A free-running gear on the side of a toy rover needs an axle. Take the inner face of the inner beam as 0 and measure outward.

Two plastic beams carry it, from 0 to 7.8 and from 8.0 to 15.8, with 4.9 holes. Each hole has a counterbore 6.2 across and 0.8 deep at both faces. The gear's hub lies from 16.0 to 23.8 and has a cross hole for the brick system's axle: 4.8 over arms 1.8 thick. A mirror-image axle starts 0.2 behind face 0, so nothing may stand out there, and the axle mustn't slip outward.

It turns dry at 33 rpm. With the motor stalled, up to 27 N acts across it at the gear's middle, 19.9 from the datum. Children push it in by hand from the inside. We need 40,000 a year.

The hole in the gear fixes the section: a cross 4.8 over arms 1.8 thick, whose tips also run in the round holes. The last land ends at 15.0, so 27 N acts on a 4.9 mm lever. 132 N·mm on a section modulus of about 7.1 mm³ is 19 MPa, easy for acetal, which also runs dry against the beams. It is injection moulded in one shot.

A round head, 6 across and 0.7 thick, sinks into the 0.8 counterbore. It stops the axle from slipping outward and leaves the face clear for the axle opposite.

The length is 23.6, so the tip ends 0.2 inside the hub's outer face. The last 0.8 tapers on tips and flanks, so that a child finds the cross hole easily.

The part in build123d (millimetres):

```python
"""Idler axle."""

import math
from build123d import *

PITCH = 8
AXLE_D = 4.8
AXLE_ARM = 1.8
AXLE_SHORT = 0.4  # an axle is this much shorter than its studs
AXLE_NOSE = 0.8
FLANK_LEAD = 0.2  # lead-in on each flank of an axle's nose and of a cross hole's mouth
AXLE_HEAD_D, AXLE_HEAD_H = 6, 0.7


def posts(d, z0, z1, at=((0, 0),), taper=0, plane=Plane.XY, mode=Mode.ADD):
    """Round posts or holes, d across at z0; they narrow by taper toward z1."""
    far = d - 2 * abs(z1 - z0) * math.tan(math.radians(taper))
    low, high = (d, far) if z1 > z0 else (far, d)
    with Locations(*[plane.location * Pos(x, y, (z0 + z1) / 2) for x, y in at]):
        Cone(low / 2, high / 2, abs(z1 - z0), mode=mode) if taper else Cylinder(d / 2, abs(z1 - z0), mode=mode)


def cross(d=AXLE_D, arm=AXLE_ARM):
    with BuildSketch() as section:
        Rectangle(d + 1, arm)
        Rectangle(arm, d + 1)
        Circle(d / 2, mode=Mode.INTERSECT)
    return section.sketch


length = 3 * PITCH - AXLE_SHORT
headed = True

noses = [(length - AXLE_NOSE, length)] + ([] if headed else [(AXLE_NOSE, 0)])
start = 0 if headed else AXLE_NOSE
with BuildPart() as part:
    extrude(Pos(Z=start) * cross(), amount=length - AXLE_NOSE - start)
    for full, tip in noses:
        loft([Pos(Z=full) * cross(), Pos(Z=tip) * cross(AXLE_D - 2 * AXLE_NOSE, AXLE_ARM - 2 * FLANK_LEAD)], ruled=True)
    if headed:
        posts(AXLE_HEAD_D, 0, AXLE_HEAD_H)  # runs in a brick's counterbore

result = part.part
```
